Under the battery cover of a cat flap, the owner presses a key to teach it a new cat. The key works a switch whose round stem, 3.5 mm thick, moves 0.25 mm; measured from the stem's top, a deck 1.5 mm thick has its upper face at 2.4 mm and a 7.5 mm hole over the stem. The deck can sink by about 0.3 mm over the years and must not hold the switch down. The key has to stay in when the cover is off, and a fingertip must find it. There are two in each product, so 200,000 a year.

The key only passes a finger's push to the stem, so a small ABS moulding from a multi-cavity tool will do. It sits loose on the stem in a blind bore 3.7 mm wide and 3 mm deep, with no glue or clip.

A 7 mm head passes through the deck with about 0.3 mm all round and stands 1.3 mm above it, enough to feel, with a rounded edge. Below the deck a flange 8.6 mm wide is too large for the hole and keeps the key in.

The flange's height matters most. Its top is 0.4 mm above the stem's end and the deck's underside 0.9 mm, which leaves 0.5 mm. After the deck has sunk by 0.3 mm, 0.2 mm is still free, so the switch is not pressed. Under the flange the skirt narrows to 6 mm round the stem. The mould parts under the flange, and a pin forms the bore.

The model, in CadQuery:

```python
"""Button."""

import math
import cadquery as cq

TRAY_T = 1.5
DECK_Z = 204
BOARD_Z = 183
BOARD_T = 1.6
BOARD_TOP = BOARD_Z + BOARD_T
SWITCH_H = 17
BUTTON_D = 7
BUTTON_FLANGE = -0.8


def make_button():
    """Sits on the switch's stem, whose top is at z = 0; its flange keeps it under the deck"""
    deck = DECK_Z - BOARD_TOP - SWITCH_H
    top = deck + 1.3
    flange_top = deck - TRAY_T - 0.5
    slope = math.tan(math.radians(1))  # the walls lean in, away from the flange's underside

    def radius(r, z):
        return r - abs(z - BUTTON_FLANGE) * slope

    return (
        cq.Workplane("XZ")
        .polyline([
            (0, 0),
            (1.85, 0),
            (1.85, -3),
            (radius(3, -3), -3),
            (3, BUTTON_FLANGE),
            (BUTTON_D / 2 + 0.8, BUTTON_FLANGE),
            (radius(BUTTON_D / 2 + 0.8, flange_top), flange_top),
            (radius(BUTTON_D / 2, flange_top), flange_top),
            (radius(BUTTON_D / 2, top), top),
            (0, top),
        ])
        .close()
        .revolve(360, (0, 0), (0, 1))
        .faces(">Z").edges().fillet(0.8)
    )


result = make_button()
```
